A small quadcopter weighing 3.4 N stands on four of these, and they are the first thing to touch the ground. Each is pushed by hand into a round socket in a rigid foot, and must stay there in flight yet come out when worn. The socket is 4.4 mm in bore and 3.4 mm deep. A bead narrows it to 3.5 mm between 1.2 and 1.8 mm from its floor, then tapers open again by 2.3 mm.

The front sockets lean 30 degrees from vertical, with the centre of the floor 8.6 mm above the ground; the rear ones lean 42 degrees, at 7.7 mm. One piece should fit all four places. In a hard landing it must fold until the foot itself touches, and spring back. It meets grit, grass and dry ground. At four to an aircraft, we use 800 a year.

Folding and springing back calls for an elastomer, and TPU also stands up to grit. The leg is round all along, but so thin and soft a bar would bend away from a turning tool. It is printed from TPU powder instead, which needs no supports under the ball or the neck's shoulder, and no mould for 800 a year.

A ball toe touches the ground in the same way at any lean. With a 2.2 mm radius, its centre must lie (8.6 - 2.2) / cos 30° = 7.4 mm from the socket's floor in front, and (7.7 - 2.2) / cos 42° = 7.4 mm at the rear. One length of 9.6 mm therefore serves all four sockets. The leg is 4.4 mm in diameter to fill the bore, and 6.2 mm of it stands free to bend.

A neck of 3.4 mm, from 1.2 to 2.3 mm above the inner end, takes the bead. The end below it must squeeze from 4.4 to 3.5 mm to pass, which soft material allows and which then holds the leg. A 0.6 mm chamfer starts it into the socket.

The part in OpenSCAD (millimetres):

```openscad
// Leg.

$fn = 96;

LEG_D = 4.4;
LEG_L = 9.6;
// snaps behind a bead in its socket
LEG_NECK_D = 3.4;
LEG_NECK_AT = 1.2;
LEG_NECK_W = 1.1;
LEG_LEAD_IN = 0.6;

r = LEG_D / 2;
neck = LEG_NECK_D / 2;
top = LEG_NECK_AT + LEG_NECK_W;

module leg() {
    rotate_extrude()
        polygon(concat(
            [
                [0, 0],
                [r - LEG_LEAD_IN, 0],
                [r, LEG_LEAD_IN],
                [r, LEG_NECK_AT],
                [neck, LEG_NECK_AT],
                [neck, top],
                [r, top]
            ],
            // domed end
            [for (a = [0 : 360 / $fn : 90]) [r * cos(a), LEG_L - r + r * sin(a)]]
        ));
}

leg();
```
